- Lower half of a drone's slide-in battery case. It carries four pouch cells, 118 g, and slides on the aircraft's bay floor at every change.
- Datum: bay floor, centre line, front face of the pack; y rearward, mm.
- Bay: 32.2 wide at the floor, walls leaning out by 0.55°.
- Top half: meets this one 5.1 up, on an outline 32 x 75.1 with 2 mm corners in front and square ones behind. Its rim has a recess 0.51 in from the outside and 0.7 deep, for adhesive.
- Socket: 17 wide, 2.7 to 7.5 up, y 0.1 to 5.1, open to the front.
- Circuit board behind it: upright, 28.8 wide, y 5.1 to 6.3, 1.1 to 32.7 up. The top half has a slot for its upper edge.
- Cells: 28.6 wide, y 7.8 to 73.4, bonded to the floor.
- End cap: butts on at y 75.1; its inside is 29.8 wide, starting 1.1 up. It needs locating while its glue sets.
- A cell fault must not set the case alight.
- 200,000 a year.

The case lies against lithium cells, so it is moulded in flame-retardant PC-ABS V0. The grade must be rated V0 at 0.9 mm, the thickness of the lip, since many reach it only in thicker walls. V0 means that the plastic goes out by itself after a small flame. It does not prove that a burning cell cannot light the case; that is still to be tested on a full pack. It is a shallow tray, parted at its rim. The floor is 1.1 mm thick, to leave height for the cells. The walls are about 1.45 mm, which still gives the cells at least 0.2 mm a side.

The outside narrows by 0.55° below the rim. That is the mould's draft, and it matches the bay's leaning walls, so the play stays near 0.15 mm a side.

A lip 0.6 mm high and 0.9 mm thick enters the top half's recess and holds the adhesive off the sliding faces. A window in the front wall lets the socket through. Two pairs of low ribs leave a 1.3 mm slot for the foot of the 1.2 mm board; with the slot in the top half, it keeps the board upright.

Four ribs stand 1.5 mm out of the rear wall and locate the end cap. The mould is gated at one of them, where the cap hides the mark.

The part in build123d (millimetres):

```python
"""Battery case bottom, in the aircraft's coordinates: the bay floor lies at z 23.2, the front face of the pack at y -33."""

import math
from build123d import *

INSIDE_R = 0.5
BAY_FLOOR = 23.2
PLUG_X = 9
PLUG_Z = (25.6, 31)
PACK_X, PACK_Y, PACK_Z, PACK_WALL, PACK_DRAFT = 16, (-33, 42.1), (BAY_FLOOR, 57), 1.1, 0.55
PACK_SPLIT = sum(PLUG_Z) / 2
CAP_RIB_X, CAP_RIB_L = (5, 6.5), 1.5  # ribs behind the case locate the end cap
PACK_LAP = (0.55, 1.5)  # the halves close round the socket; the bottom's lip lies so far in from the outside, its inner face 0.05 less
PACK_LAP_H = 0.6  # low, so that the thin skirt round the top half's recess fills when it is moulded
GUARD_Y = -27.9
GUARD_T = 1.2


def point(axis, u, v, w):
    """A point given across an axis and along it: x, y for z; x, z for y; y, z for x."""
    return Vector({"z": (u, v, w), "y": (u, w, v), "x": (w, u, v)}[axis])


def level(axis, w):
    """The sketch plane across an axis, with the same two coordinates as point()."""
    return {"z": Plane.XY.offset(w), "y": Plane.XZ.offset(-w), "x": Plane.YZ.offset(w)}[axis]


def slope(degrees):
    return math.tan(math.radians(degrees))


def outline(corners, radii=()):
    """A closed outline through corners; radii rounds them in turn, 0 leaves one sharp."""
    with BuildSketch() as sketch:
        with BuildLine():
            Polyline(*corners, close=True)
        make_face()
        for corner, radius in zip(corners, radii):
            if radius:
                fillet(sketch.vertices().sort_by_distance((*corner, 0))[0], radius)
    return sketch.face()


def prism(axis, section, w0, w1):
    """A flat section run straight along an axis."""
    return Solid.extrude(level(axis, w0) * section, point(axis, 0, 0, w1 - w0))


def block(u, v, w, r=0, draft=0, axis="z"):
    """A block with corner radius r. It has the sizes u and v at w[0], and narrows by its draft toward w[1]."""
    wires = []
    for along in w:
        less = abs(along - w[0]) * slope(draft)
        (u0, u1), (v0, v1) = sorted(u), sorted(v)
        corners = ((u0 + less, v0 + less), (u1 - less, v0 + less), (u1 - less, v1 - less), (u0 + less, v1 - less))
        wires.append(level(axis, along) * outline(corners, [r and r - less] * 4).outer_wire())
    return Solid.make_loft(wires, ruled=True) if draft else Solid.extrude(Face(wires[0]), point(axis, 0, 0, w[1] - w[0]))


def floor_edges(room):
    """The edges in which the floor of a room or a channel meets its walls."""
    floor = [face for face in room.faces() if face.normal_at().Z < -0.9]
    return [edge for face in floor for edge in face.edges() if sum(edge in other.edges() for other in floor) == 1]


def round_floor(room, radius=INSIDE_R):
    return room.fillet(radius, floor_edges(room))


def pair(shape):
    """A feature on the left side and its mirror image on the right."""
    return [shape, shape.mirror(Plane.YZ)]


def about(centre, half):
    return centre - half, centre + half


def grown(span, by):
    return span[0] - by, span[1] + by


SOCKET_X = PLUG_X - 0.5
SOCKET_RIM = grown(PLUG_Z, -0.3)


def pack_half(top, inset=0.0):
    """One half of the case, from the split to its top or bottom; with an inset, the room in it."""
    end = top - math.copysign(inset, top - PACK_SPLIT)
    with BuildPart() as half:
        add(block(about(0, PACK_X - inset), (PACK_Y[0] + inset, PACK_Y[1] + (-inset or 5)), (PACK_SPLIT, end), 2 - inset, PACK_DRAFT))
        fillet(half.edges().group_by(Axis.Z)[0 if top < PACK_SPLIT else -1], 1.6 - inset)
    return half.part


def case_end():
    """All that lies ahead of the case's rear face, which has draft both ways from the split."""
    reach = 35
    rear = PACK_Y[1] - reach * slope(PACK_DRAFT)
    return prism("x", outline(((-50, PACK_SPLIT - reach), (rear, PACK_SPLIT - reach), (PACK_Y[1], PACK_SPLIT), (rear, PACK_SPLIT + reach), (-50, PACK_SPLIT + reach))), -20, 20)


def pack_plan(inset, z, draft=0):
    """The plan of the case, set in from its outside."""
    return block(about(0, PACK_X - inset), grown(PACK_Y, -inset), z, 2 - inset, draft)


def pack_case(top, side_ribs):
    """A half of the case, with slots for the protection board and ribs that locate the end cap."""
    way, rear = math.copysign(1, top - PACK_SPLIT), (PACK_Y[1] - 0.9, PACK_Y[1] + CAP_RIB_L)
    with BuildPart() as case:
        add(pack_half(top))
        add(case_end(), mode=Mode.INTERSECT)
        for x, end in ((CAP_RIB_X, top - way * (PACK_WALL + 0.1)), ((13.3, PACK_X - PACK_WALL - 0.1), side_ribs)):
            add(pair(block(x, rear, (PACK_SPLIT, end), draft=PACK_DRAFT)))
        add(pack_half(top, PACK_WALL), mode=Mode.SUBTRACT)
        for y in grown((GUARD_Y, GUARD_Y + GUARD_T), 0.6):
            add(pair(block((SOCKET_X + 1, PACK_X - 0.6), about(y, 0.55), (top - way * 0.8, top - way * 2.4), draft=PACK_DRAFT)))
    return case.part


def socket_window(end):
    return block(about(0, SOCKET_X + 0.08), (PACK_Y[0] - 1, PACK_Y[0] + 2), (PACK_SPLIT, end + math.copysign(0.05, end - PACK_SPLIT)), draft=PACK_DRAFT)


with BuildPart() as case:
    add(pack_case(PACK_Z[0], PACK_Z[0] + 2.6))
    lip = (PACK_SPLIT + PACK_LAP_H, PACK_Z[0] + 0.9)
    inset = PACK_LAP[1] - 0.05
    add(pack_plan(PACK_LAP[0], lip) - round_floor(block(about(0, PACK_X - inset), grown(PACK_Y, -inset), (lip[0], PACK_Z[0] + PACK_WALL), 0.8, PACK_DRAFT)))
    add([socket_window(end) for end in SOCKET_RIM], mode=Mode.SUBTRACT)

result = case.part
```
